A robot's tilt reducer sits in a round housing, and its outer side needs a cover. Heights are from the reducer's outer face.

- The reducer's flange is 284 mm across. A spigot of 210 mm with an O-ring stands 12 mm proud of it.
- Twelve M10 screws on a 258 mm circle go through cover and flange into the housing. Each pulls with 38 kN, and their friction alone carries the joint's 8,400 N m.
- The cover must stay within 30 mm, screw heads included, as the wrist works in narrow places.
- It closes the grease chamber and needs an M10 × 1 port with a sealing seat.
- Coolant and knocks outside (IP67).
- 400 a year.

The screws decide the material. Under each head only the ring between 11 and 16 mm bears, 106 mm², so 38 kN press it with about 360 MPa. Cast aluminium would creep there and the joint would lose the friction that carries the torque. Ductile iron holds.

The cover is a sand-cast disc about 287 mm across and 25 mm thick. Screw heads sink 11 mm into it, so they don't stand out, and 14 mm of iron stay under them.

A machined bore of 210 mm, 12.5 deep, centres the cover on the spigot and closes on its O-ring. Behind it the recess stays as cast, which leaves a 10 mm wall over the grease. The port goes through the middle of this wall, with a 16 mm spot face for the plug's sealing ring. Only the mating face, the bore and the holes are machined.

The model, in build123d:

```python
"""Drum cover."""

import math
from collections import namedtuple
from functools import cache
from build123d import *

X, Y, Z = Vector(1, 0, 0), Vector(0, 1, 0), Vector(0, 0, 1)
STOCK = 3  # on the machined faces of castings
LEAD = 0.8  # lead-in chamfers
CLEARANCE = {4: 4.5, 5: 5.5, 6: 6.6, 8: 9, 10: 11, 12: 13.5, 16: 17.5, 20: 22}
SINK = {6: 11, 8: 15, 10: 17.5, 12: 20, 16: 26}
Facing = namedtuple("Facing", "at way d inner height", defaults=(0, STOCK))
Flat = namedtuple("Flat", "at way along length width height corner", defaults=(STOCK, 10))
Bore = namedtuple("Bore", "at way d depth inner fit", defaults=(0, True))
Spigot = namedtuple("Spigot", "at way d height outer")
BackFacing = namedtuple("BackFacing", "at way d inner height")
LineBore = namedtuple("LineBore", "at way d depth inner")  # too deep for an end mill: the boring head takes all of it
ClipGroove = namedtuple("ClipGroove", "at way d width inner")
Groove = namedtuple("Groove", "at way circles")  # for an O-ring that runs round these circles (u, v, radius), listed anticlockwise
Slot = namedtuple("Slot", "at way along width length depth")
Holes = namedtuple("Holes", "at way d depth thread tap sink sunk reamed pitch blind", defaults=(0, 0, 0, 0, False, 0, False))
Reducer = namedtuple("Reducer", "spigot spigot_height flange flange_height body body_height bore rear face hollow pilot pilot_height "
                                "case_bolts carrier_bolts dowels dowel_room", defaults=(None, (0, 0)))
Bolts = namedtuple("Bolts", "size radius angles")


def cos(angle):
    return math.cos(math.radians(angle))


def sin(angle):
    return math.sin(math.radians(angle))


def frame(at, way, along=None):
    """The plane at a point that looks along way; its x is along, or else the first axis that lies in it."""
    return Plane(Vector(at), x_dir=along or (Y if abs(Vector(way).X) > 0.9 else X), z_dir=way)


def evenly(count, first=0):
    return tuple(first + 360 * k / count for k in range(count))


def spots(at, way, places, along=None):
    plane = frame(at, way, along)
    return [plane.from_local_coords(place) for place in places]


def circle(at, way, bolts):
    return spots(at, way, [(bolts.radius * cos(a), bolts.radius * sin(a)) for a in bolts.angles])


def corners(u, v):
    return [(u, v), (-u, v), (-u, -v), (u, -v)]


def cleared(at, way, size, depth, sunk=0):
    return Holes(at, way, CLEARANCE[size], depth, sink=SINK[size] if sunk else 0, sunk=sunk)


def port(at, way, size, depth, seat=(0, 0)):
    """A grease port: a fine thread, and in a thick wall the way on into the chamber. A taper thread seals by itself; a plug with a head needs a seat."""
    thread = Holes([Vector(at)], way, size - PORT_PITCH, depth, size, depth, *seat, pitch=PORT_PITCH)
    if depth < 2 * PORT_THREAD:
        return [thread]
    return [thread._replace(depth=PORT_THREAD + 4, tap=PORT_THREAD), Holes([Vector(at)], way, size - 2, depth)]


WRIST_REDUCER = Reducer(210, 12, 284, 20, 240, 78, 200, -8, 80, 76, 120, 6, Bolts(10, 129, evenly(12, 15)), Bolts(10, 88, evenly(20, 9)))
O_RING_GROOVE = (4, 2.4)
PLUG = 10
PORT_PITCH = 1
PORT_THREAD = 11
PORT_SEAT = (16, 1)
DRUM_COVER = 25
DRUM_RECESS = 15


def outline(plane, points):
    """A sketch through points (u, v) or (u, v, corner radius)."""
    with BuildSketch(plane) as sketch:
        Polygon(*[p[:2] for p in points], align=None)
        for u, v, radius in (p for p in points if len(p) > 2):
            fillet(sketch.vertices().sort_by_distance((u, v, 0))[0], radius)
    return sketch.sketch


def oblong(u, v, length, width, radius=0):
    return [(u + a, v + b, radius) if radius else (u + a, v + b) for a, b in corners(length / 2, width / 2)]


def prism(plane, points, height, edge=0, taper=0):
    """An outline extruded along its plane's normal; edge rounds both of its rims."""
    with BuildPart() as part:
        extrude(outline(plane, points), height, dir=plane.z_dir, taper=taper)
        if edge:
            rims = part.faces().sort_by(Axis(plane.origin, plane.z_dir))
            fillet(rims[0].edges() + rims[-1].edges(), edge)
    return part.part


def round_body(profile):
    with BuildPart() as part:
        revolve(outline(Plane.XZ, profile), Axis.Z)
    return part.part


def turned(profile, at=(0, 0, 0), way=Z, mode=Mode.ADD):
    """A profile of (radius, height) revolved about way, at one point or at each of a list."""
    with Locations(*[frame(p, way) for p in (at if isinstance(at, list) else [at])]):
        add(round_body(profile), mode=mode)


def band(inner, outer, z0, z1):
    return [(inner / 2, z0), (outer / 2, z0), (outer / 2, z1), (inner / 2, z1)]


def belt_arcs(circles, grow=0):
    """Where a belt round the circles lies on each of them: start, middle and end, and the radius."""
    leave = [math.degrees(math.atan2(q - v, p - u) - math.acos((r - s) / math.hypot(p - u, q - v)))
             for (u, v, r), (p, q, s) in zip(circles, circles[1:] + circles[:1])]
    spans = [(a, (b - a) % 360) for a, b in zip(leave[-1:] + leave, leave)]
    return [([Vector(u + (r + grow) * cos(a + t * turn), v + (r + grow) * sin(a + t * turn)) for t in (0, 0.5, 1)], r + grow)
            for (u, v, r), (a, turn) in zip(circles, spans)]


def belt(circles, grow=0):
    if len(circles) == 1:
        return Wire.make_circle(circles[0][2] + grow, Plane(circles[0][:2]))
    arcs = [points for points, _ in belt_arcs(circles, grow)]
    return Wire([edge for a, b in zip(arcs, arcs[1:] + arcs[:1]) for edge in (Edge.make_three_point_arc(*a), Edge.make_line(a[2], b[0]))])


def machine(cuts):
    """Takes a table of cuts out of the part that is being built."""
    for cut in cuts:
        if isinstance(cut, Flat):
            add(prism(frame(cut.at, cut.way, cut.along), oblong(0, 0, cut.length, cut.width, cut.corner), cut.height), mode=Mode.SUBTRACT)
            continue
        if isinstance(cut, Slot):
            with BuildSketch(frame(cut.at, cut.way, cut.along)) as slot:
                SlotOverall(cut.length, cut.width)
            extrude(slot.sketch, cut.depth, dir=-cut.way, mode=Mode.SUBTRACT)
            continue
        if isinstance(cut, Groove):
            outer, inner = (frame(cut.at, cut.way) * Face(belt(cut.circles, s * O_RING_GROOVE[0] / 2)) for s in (1, -1))
            extrude(outer - inner, O_RING_GROOVE[1], dir=-cut.way, mode=Mode.SUBTRACT)
            continue
        if isinstance(cut, Facing):
            profile = band(0, cut.d, 0, cut.height)
        elif isinstance(cut, BackFacing):
            profile = band(cut.inner, cut.d, -cut.height, 0)
        elif isinstance(cut, LineBore):
            profile = band(0, cut.d, -cut.depth, 0)
        elif isinstance(cut, ClipGroove):
            profile = band(0, cut.d, 0, cut.width)
        elif isinstance(cut, Spigot):
            r, top = cut.d / 2, cut.height
            profile = [(r, 0), (cut.outer / 2, 0), (cut.outer / 2, top), (r - LEAD, top), (r, top - LEAD)]
        elif isinstance(cut, Bore):
            r = cut.d / 2
            profile = [(0, -cut.depth), (r, -cut.depth), *([(r, -LEAD), (r + LEAD, 0)] if cut.fit else [(r, 0)]), (0, 0)]
        else:
            steps = [(cut.d, cut.depth)] * (cut.depth > cut.tap) + [(cut.thread, cut.tap)] * bool(cut.thread) + [(cut.sink, cut.sunk)] * bool(cut.sink)
            tops = [-depth for _, depth in steps[1:]] + [STOCK if cut.sink else 0]
            profile = [(0, -cut.depth), *[(d / 2, z) for (d, depth), top in zip(steps, tops) for z in (-depth, top)], (0, tops[-1])]
        turned(profile, cut.at, cut.way, Mode.SUBTRACT)


ORIGIN = (0, 0, 0)
DRUM_SCREWS = cleared(circle((0, 0, DRUM_COVER), Z, WRIST_REDUCER.case_bolts), Z, 10, DRUM_COVER, 11)
DRUM_COVER_CUTS = [
    Facing(ORIGIN, -Z, 300, WRIST_REDUCER.spigot - 2 * STOCK),
    Bore(ORIGIN, -Z, WRIST_REDUCER.spigot, WRIST_REDUCER.spigot_height + 0.5, WRIST_REDUCER.spigot - 2 * STOCK),
    DRUM_SCREWS,
    *port(Z * DRUM_COVER, Z, PLUG, DRUM_COVER - DRUM_RECESS, PORT_SEAT),
]


@cache
def drum_cover_casting():
    r, recess = WRIST_REDUCER.flange / 2, WRIST_REDUCER.spigot / 2 - STOCK
    with BuildPart() as cover:
        turned([(0, DRUM_RECESS), (recess - 1, DRUM_RECESS, 2), (recess, -STOCK), (r + 1, -STOCK),
                (r + 1.5, DRUM_RECESS), (r + 1, DRUM_COVER, 4), (0, DRUM_COVER)])
    return cover.part


with BuildPart() as cover:
    add(drum_cover_casting())
    machine(DRUM_COVER_CUTS)

result = cover.part
```
